- The pin joins foot, leg link and shin of a walking toy, and must stay put for the toy's life.
- Datum: middle of the foot, x along the pin.
- Foot: holes of 1.91 from x = -10 to 9.3. There one side widens to 3.8, open to the foot's flank at x = 10.
- Link: steel, 1.5 thick, hole 2.0, centred at x = 1.45 or -1.45. It must turn freely.
- Shin: a cheek on each side from x = ±10.4, with blind holes of 2.2 that end at ±14.5. Both must turn freely, and the cheeks close on the pin last.
- It goes in from the +x side.
- Load: 60 N on the shin, so 30 N on each end, about 12.4 from the middle.
- Indoors, some damp hands. 400,000 a year.

Both ends must stick out for the shin, so an ordinary head at one end will not do. The pin has a collar part of the way along instead: 3.6 across and 0.7 thick, from x = 9.3 to 10. It stops the pin at the right depth and lies flush in the foot's flank, clear of the cheek.

The shank is 1.94 all along. That presses into the foot by 0.03 and leaves 0.06 in the link and about 0.2 in the shin. It is 28.6 long and ends 0.2 short of each blind hole. The leading end is pointed to find the holes, and the other has a small chamfer.

At the collar, 30 N × 3.1 mm on a 1.94 shank gives about 130 MPa, well within drawn C10C. That steel also upsets without cracking, so the collar is formed from wire in one blow. Nickel plating keeps rust off.

The part in FreeCAD (millimetres):

```python
"""Ankle pin. It is drawn upright: z here is the brief's x, from the middle of the foot."""

import FreeCAD as App
import Part
from FreeCAD import Vector

RUNNING = 0.06
PIN_D = 2.0
PIN_CHAMFER = 0.2
ANKLE_BOSS_H = 16
FOOT_PIN_D, FOOT_PIN_HEAD_D, FOOT_PIN_SEAT = PIN_D - RUNNING, 3.6, 9.3
PIN_HEAD_H = 0.8


def foot_pin(tip, tail):
    """A pin whose head bears in the side of the foot; tail is the height at which it ends beyond."""
    r, head, top, c = FOOT_PIN_D / 2, FOOT_PIN_HEAD_D / 2, FOOT_PIN_SEAT + PIN_HEAD_H - 0.1, PIN_CHAMFER
    lead = Part.makeCone(r - 2 * c, r, 3 * c, Vector(0, 0, -tip))
    shank = Part.makeCylinder(r, tip - 3 * c + tail - c, Vector(0, 0, 3 * c - tip))
    end = Part.makeCone(r, r - c, c, Vector(0, 0, tail - c))
    disc = Part.makeCylinder(head, top - FOOT_PIN_SEAT, Vector(0, 0, FOOT_PIN_SEAT))
    disc = disc.makeFillet(0.2, [e for e in disc.Edges if isinstance(e.Curve, Part.Circle)])
    return shank.multiFuse([lead, end, disc]).removeSplitter()


ANKLE_PIN = foot_pin(ANKLE_BOSS_H - 1.7, ANKLE_BOSS_H - 1.7)

result = ANKLE_PIN
Part.show(result)
```
